A fault to the steel case of our bus bar box returns to the ground bar through one short conductor, which you are to design. It carries 25 kA rms for 0.2 s, and no current in normal service.

Take as datum the centre of the ground bar's M12 bolt, on the bar's front face. The bar is tinned aluminium, 80 mm wide, with a 13.5 mm hole. The other end lands on a steel boss, 45 mm in diameter and tapped M12, on the box's end wall. The boss's face is square to the bar's length and 32 mm beyond the datum; its thread is 34 mm in front of the bar's face.

Both bolts are tightened to 70 N m over conical washers 29 mm across. The box is welded, so expect the boss to be out by a millimetre or two, both along the bar and away from its face.

The closed box stands outdoors at −30 to 60 °C. Quantity: 800 a year.

Two faces at right angles, with bolts 32 and 34 mm from the corner between them, call for a plain angle. I cut it from 5 mm ETP copper, 40 mm wide, and fold it once with a 5 mm inside radius. Laser and press brake suit 800 a year.

The fault sets the section. Copper needs 25,000 × √0.2 / 143 = 78 mm². The strip has 200 mm², and (40 − 13.5) × 5 = 132.5 mm² beside a bolt slot. Steel of this size would fail there, as it needs 25,000 × √0.2 / 58 = 193 mm².

Each leg has a slot of 13.5 × 16.5 mm, lengthwise. One takes up error along the bar and the other error away from it, so the link lies flat on both faces without being forced.

The legs run 18 mm past the bolt centres, which covers the 29 mm washers. The free corners are rounded to 5 mm. Tin plating keeps bare copper off the aluminium bar, where damp would corrode the joint.

The model, in build123d:

```python
"""Ground link. An angle of tinned copper: one leg lies on the ground bar, with its bolt at the origin, and the other on the boss."""

from build123d import *

LENGTH = 1270
SHEET = 2
BUS_X = 108  # the bus stands to the right and leaves room for the feeder
BAR_L = 960
BAR_HOLE = 13.5
BAR_END, GROUND_LONGER = 20, 17  # the ground bar runs on behind the flange, and has a hole this far from its end
LINK_X = BAR_L / 2 + GROUND_LONGER - BAR_END
LINK_W, LINK_T, LINK_END, LINK_RISE, LINK_PLAY = 40, 5, 18, 34, 3  # 200 mm2 of copper; a slot in each leg takes up the welded body's scatter
BOSS_H = 16
LINK_REACH = LENGTH / 2 - SHEET - BOSS_H - BUS_X - LINK_X  # from the bar's hole to the face of the boss

with BuildPart() as link:
    with BuildSketch(Plane.XZ):
        with BuildLine():
            FilletPolyline((-LINK_END, LINK_T / 2), (LINK_REACH - LINK_T / 2, LINK_T / 2), (LINK_REACH - LINK_T / 2, LINK_RISE + LINK_END), radius=1.5 * LINK_T)
        trace(line_width=LINK_T)
    extrude(amount=LINK_W / 2, both=True)
    with BuildSketch(Plane.XY, Plane((LINK_REACH, 0, LINK_RISE), (0, 0, 1), (-1, 0, 0))):
        SlotCenterToCenter(LINK_PLAY, BAR_HOLE)
    extrude(amount=LINK_T, mode=Mode.SUBTRACT)
    fillet(link.edges().filter_by(Axis.Z).group_by(Axis.X)[0] + link.edges().filter_by(Axis.X).group_by(Axis.Z)[-1], LINK_T)

result = link.part
```
